At the tip of our painting arm sits a small reducer, 55 mm across, that turns the tool flange. It needs a fixed housing round its front that clamps it and carries the flange's seal.

Datum is the reducer's front face. Six M3 screws pass through its outer ring on a 49 mm circle, into threads 25 to 32 mm behind the datum. The part behind ends at −14 and must not be pressed on. The flange is 40 mm across, ends at +18, and its last 6 mm must stay free for tools. The lip seal is 40 × 56 × 5 mm. A 3 mm gauge pin must reach the flange radially at +3, 15° clockwise from a screw as seen from the front.

When the wrist runs into its stop, a buffer hits this housing with 480 N at −10. It is in the paint mist, and is scrubbed and wiped with thinner. Outside diameter 70 mm at most. 200 a year.

The buffer strikes this part and thinner cleans it, so paint would not last. It is bare stainless steel 303, turned from tube and passivated.

It is 64 mm across and runs from −13.8 to +11.5. At the back it slips over the reducer with a 4.5 mm wall, where the buffer lands. It stops 0.2 mm short of the part behind, so the screws clamp only the reducer. The front leaves 6.5 mm of the flange free.

A 6.5 mm web lies on the reducer's face, with a 41 mm bore, 0.5 mm clear of the flange all round. In front of it is the seal's 56 mm seat, 5 mm deep, so the seal lies flush and covers the screw heads. The heads sink 3 mm into the web, in 6.4 mm counterbores. These reach 27.7 mm from the axis and stay inside the seat's 28 mm, so they do not score it. M3 × 35 screws reach the threads. The gauge pin's hole crosses the web and opens behind the seal, so a rubber plug must shut it after use. Thinner can also creep in at the 0.2 mm gap and along the reducer, so the web is laid on the reducer's face in liquid sealant.

The part in build123d (millimetres):

```python
"""Wrist nose. z = 0 is the reducer's back face, 25 behind the brief's datum; +z is the front."""

import math
from typing import NamedTuple
from build123d import *

UP, DOWN = Vector(0, 0, 1), Vector(0, 0, -1)
FAR = Vector(0, 1, 0)
FRONT = Vector(1, 0, 0)
LEAD = 0.5  # lead-in chamfer
PITCH = {2.5: 0.45, 3: 0.5, 4: 0.7, 5: 0.8, 8: 1.25, 16: 2}
TAP_DRILL = {2.5: 2.05, 3: 2.5, 4: 3.3, 5: 4.2, 8: 6.8, 16: 14}
CLEAR = {2.5: 2.9, 3: 3.4, 4: 4.5, 5: 5.5, 10: 11}
SUNK_HEAD = 2.24  # ISO 10642, times the thread
ZERO_PIN, ZERO_DEPTH = 3, 4  # at an axis's zero a gauge pin goes through the one link into the other


class Holes(NamedTuple):
    """Like holes with their mouths at `spots`, open toward `way`."""
    spots: list
    way: Vector
    d: float
    depth: float
    kind: str = "clear"  # clear, tapped (blind), tapped through, flat, point, reamed (blind), reamed through, sunk


def frame(at, way):
    return Plane(at, x_dir=FAR if abs(way.X) > 0.1 else FRONT, z_dir=way)


def zero_hole(at, way, through=0):
    return Holes([at], way, ZERO_PIN, through or ZERO_DEPTH, "reamed through" if through else "reamed")


def ring(at, way, pcd, count, start=None):
    """Points on a bolt circle; without a start they straddle the frame's x axis."""
    turns = [math.radians((180 / count if start is None else start) + 360 * k / count) for k in range(count)]
    return [frame(at, way).from_local_coords((pcd / 2 * math.cos(t), pcd / 2 * math.sin(t), 0)) for t in turns]


def shifted(spots, by):
    return [p + by for p in spots]


class Reducer(NamedTuple):
    """Strain wave unit with crossed roller bearing."""
    size: int
    ratio: int
    d: float
    pcd: float
    count: int
    thick: float
    out_d: float
    out_pcd: float
    out_count: int
    proud: float
    screw: float
    bore: float
    shaft: float
    shaft_screw: float
    stub: float
    hub_d: float = 0  # the hub on the output face holds the hollow shaft's front bearing and seal
    hub: float = 0

    @property
    def shaft_pcd(self):
        return (self.bore + self.shaft) / 2


R6 = Reducer(14, 80, 55, 49, 6, 25, 40, 13, 6, 0, 3, 8, 16, 3, 0)  # flat cup type; z = 0 is its back face
J6_SEAL = (40, 56, 5)
ADAPTER_FRONT = 71
J6_BACK = 60
NOSE_D, NOSE_FRONT, NOSE_GAP, J6_ZERO = 64, 96.5, 0.2, 3  # the zero hole's distance from the reducer's face
FLANGE_D = 40


def turned(points):
    """The solid of revolution about Z of a half section (radius, z)."""
    return Solid.revolve(Face(Wire.make_polygon([(r, 0, z) for r, z in points])), 360, Axis.Z)


def point_of(d):
    """Length of a 118 degree drill point."""
    return d / 2 / math.tan(math.radians(59))


def drilled_depth(holes):
    """How deep the drill's full diameter goes under a blind thread or reamed hole."""
    return holes.depth + (3 * PITCH[holes.d] if holes.kind == "tapped" else 1)


def cut(*solids):
    add(list(solids), mode=Mode.SUBTRACT)


def drill(*patterns):
    for h in patterns:
        r, end = h.d / 2, -h.depth
        if h.kind in ("tapped", "reamed"):
            core, deep = (TAP_DRILL[h.d] if h.kind == "tapped" else h.d - 0.2) / 2, -drilled_depth(h)
            section = [(0, deep - point_of(2 * core)), (core, deep), (core, end), (r, end), (r, 0)]
        elif h.kind == "flat":
            section = [(0, end), (r, end), (r, 0)]
        elif h.kind == "point":
            section = [(0, end - point_of(h.d)), (r, end), (r, 0)]
        elif h.kind == "sunk":
            head = SUNK_HEAD * h.d / 2 + 0.1
            section = [(0, end), (CLEAR[h.d] / 2, end), (CLEAR[h.d] / 2, CLEAR[h.d] / 2 - head), (head, 0)]
        else:
            section = [(0, end - 1.5), (r, end - 1.5), (r, 0)]
        tool = turned([*section, (0, 0)])
        cut(*(frame(p, h.way) * tool for p in h.spots))


def revolved(section):
    """Adds the solid of revolution about Z of a half section (radius, z)."""
    with BuildSketch(Plane.XZ) as half:
        Polygon(*section, align=None)
    revolve(half.sketch, Axis.Z)


def tube_section(*steps):
    """A half section from (diameter, z, chamfer) corners."""
    points = [Vector(d / 2, z) for d, z, *_ in steps]
    out = []
    for step, before, here, after in zip(steps, points[-1:] + points, points, points[1:] + points[:1]):
        c = step[2] if len(step) > 2 else 0
        out += [here + (p - here).normalized() * c for p in (before, after)] if c else [here]
    return [(round(p.X, 3), round(p.Y, 3)) for p in out]


NOSE_START, NOSE_TOP = ADAPTER_FRONT + NOSE_GAP - J6_BACK, NOSE_FRONT - J6_BACK
NOSE_SEAL = NOSE_TOP - J6_SEAL[2]  # the lip seal lies flush in the front, over the screw heads
nose_section = tube_section((R6.d, NOSE_START, LEAD), (NOSE_D, NOSE_START, 0.3), (NOSE_D, NOSE_TOP, 1.5), (J6_SEAL[1], NOSE_TOP, LEAD), (J6_SEAL[1], NOSE_SEAL),
                            (FLANGE_D + 1, NOSE_SEAL, 0.3), (FLANGE_D + 1, R6.thick), (R6.d, R6.thick))
nose_head_seats = Holes(ring(UP * NOSE_SEAL, UP, R6.pcd, R6.count, 15), UP, 6.4, R6.screw, "flat")  # inside the seal's seat, which they must not score
nose_holes = Holes(shifted(nose_head_seats.spots, DOWN * nose_head_seats.depth), UP, CLEAR[3], NOSE_SEAL - R6.thick - nose_head_seats.depth)
nose_zero = zero_hole(Vector(NOSE_D / 2, 0, R6.thick + J6_ZERO), FRONT, (NOSE_D - FLANGE_D) / 2)

with BuildPart() as part:
    revolved(nose_section)
    drill(nose_head_seats, nose_holes, nose_zero)

result = part.part
```
